Between the motor bay and the electronics of a small tracked robot lies a deck that carries about 6 N: cells, motor driver, upper structure and payload. From its centre, x across and y along, it rests on four posts at (±30, ±72.5) and carries four more at (±43.5, −22) and (±43.5, 69), all with 2.9 mm screws. Panels below it have tabs 8 × 3 mm at (±19, ±71.5). The driver, 43 mm square and centred on (0, −48.5), takes M3 screws at (±18.5, −30). The cell holder covers x −37.5 to 3.5 and y −18.5 to 58.5, with M3 screws at (−7, 2) and (−27, 38). Four motor leads of 1.4 mm rise on each side of the driver, with two of 1.8 mm more on one side. Eleven more leads, 1.3 to 1.8 mm thick, rise beside the cells. The tracks' inner edges run at x = ±54.5. Yearly need: 150.

The deck spans 145 mm between its supports, so I check bending first. With 6 N in the middle the moment is 6 × 145 / 4 = 217 N mm. The weakest line crosses the lead slot, where 79 mm of width is left. In 3 mm acrylic that gives 1.8 MPa and a sag of roughly 0.6 mm, which is enough for a flat laser-cut plate.

The outline is 154 × 102 mm with 8 mm corners, 3.5 mm clear of each track.

Leads need openings large enough for fingers to feed them. Two windows of 10 × 19 mm at (±41, −41) flank the driver and leave 5 mm of deck outside them. A slot of 23 × 10 mm at (16.5, 29) starts 1.5 mm beside the cell holder and takes the rest. The windows have rounded corners, which spare the acrylic a sharp notch. Screw holes are 3.4 mm, and the tab slots have 0.3 mm of play.

The part in FreeCAD (millimetres):

```python
"""Middle deck."""

import FreeCAD as App
import Part
from FreeCAD import Vector

SHEET = 3
DECK_L, DECK_W, DECK_R = 154, 102, 8
LOW_POST_X, LOW_POST_Y = 30, 72.5
HIGH_POST_X, HIGH_POST_YS = 43.5, (-22, 69)
PANEL_Y = 71.5
TAB_W, TAB_X = 8, 19
SLOT_PLAY = 0.3
WINDOW_X, WINDOW_Y, WINDOW_W, WINDOW_L = 41, -41, 10, 19  # for the motor leads
WIRE_SLOT_AT, WIRE_SLOT_L, WIRE_SLOT_W = (16.5, 29), 23, 10
CLEAR_D = 3.4
DRIVER_HOLES = 37
DRIVER_Y = -48.5
HOLDER_AT = (-17, 20)
HOLDER_HOLES = [(-18, -10), (18, 10)]
CORNERS = [(side, end) for side in (-1, 1) for end in (-1, 1)]
LOW_POSTS = [(side * LOW_POST_X, end * LOW_POST_Y) for side, end in CORNERS]
HIGH_POSTS = [(side * HIGH_POST_X, y) for side in (-1, 1) for y in HIGH_POST_YS]
DRIVER_SCREWS = [(side * DRIVER_HOLES / 2, DRIVER_Y + DRIVER_HOLES / 2) for side in (-1, 1)]  # at the heat sink; its front stands on the terminals' pins
HOLDER = App.Placement(Vector(*HOLDER_AT, 0), App.Rotation(Vector(0, 0, 1), 90))


def spot(place, x, y, z=0):
    return place.multVec(Vector(x, y, z))


HOLDER_SCREWS = [tuple(spot(HOLDER, *hole))[:2] for hole in HOLDER_HOLES]


def block(x, y, width, length):
    return Part.makeBox(width, length, SHEET, Vector(x - width / 2, y - length / 2, 0))


def rounded_block(x, y, width, length, radius):
    body = block(x, y, width, length)
    upright = [e for e in body.Edges if e.BoundBox.ZLength > SHEET / 2]
    return body.makeFillet(radius, upright)


def slot(x, y, length, width):
    r = width / 2
    left, right = x - length / 2 + r, x + length / 2 - r
    edges = [
        Part.LineSegment(Vector(left, y - r, 0), Vector(right, y - r, 0)).toShape(),
        Part.Arc(Vector(right, y - r, 0), Vector(right + r, y, 0), Vector(right, y + r, 0)).toShape(),
        Part.LineSegment(Vector(right, y + r, 0), Vector(left, y + r, 0)).toShape(),
        Part.Arc(Vector(left, y + r, 0), Vector(left - r, y, 0), Vector(left, y - r, 0)).toShape(),
    ]
    return Part.Face(Part.Wire(edges)).extrude(Vector(0, 0, SHEET))


def make_middle_deck():
    deck = rounded_block(0, 0, DECK_W, DECK_L, DECK_R)
    openings = [
        Part.makeCylinder(CLEAR_D / 2, SHEET, Vector(x, y, 0))
        for x, y in LOW_POSTS + HIGH_POSTS + DRIVER_SCREWS + HOLDER_SCREWS
    ]
    for side, end in CORNERS:
        openings.append(block(side * TAB_X, end * PANEL_Y, TAB_W + SLOT_PLAY, SHEET + SLOT_PLAY))
    for x in (-WINDOW_X, WINDOW_X):
        openings.append(rounded_block(x, WINDOW_Y, WINDOW_W, WINDOW_L, 1.5))
    openings.append(slot(*WIRE_SLOT_AT, WIRE_SLOT_L, WIRE_SLOT_W))
    return deck.cut(openings)


result = make_middle_deck()
Part.show(result)
```
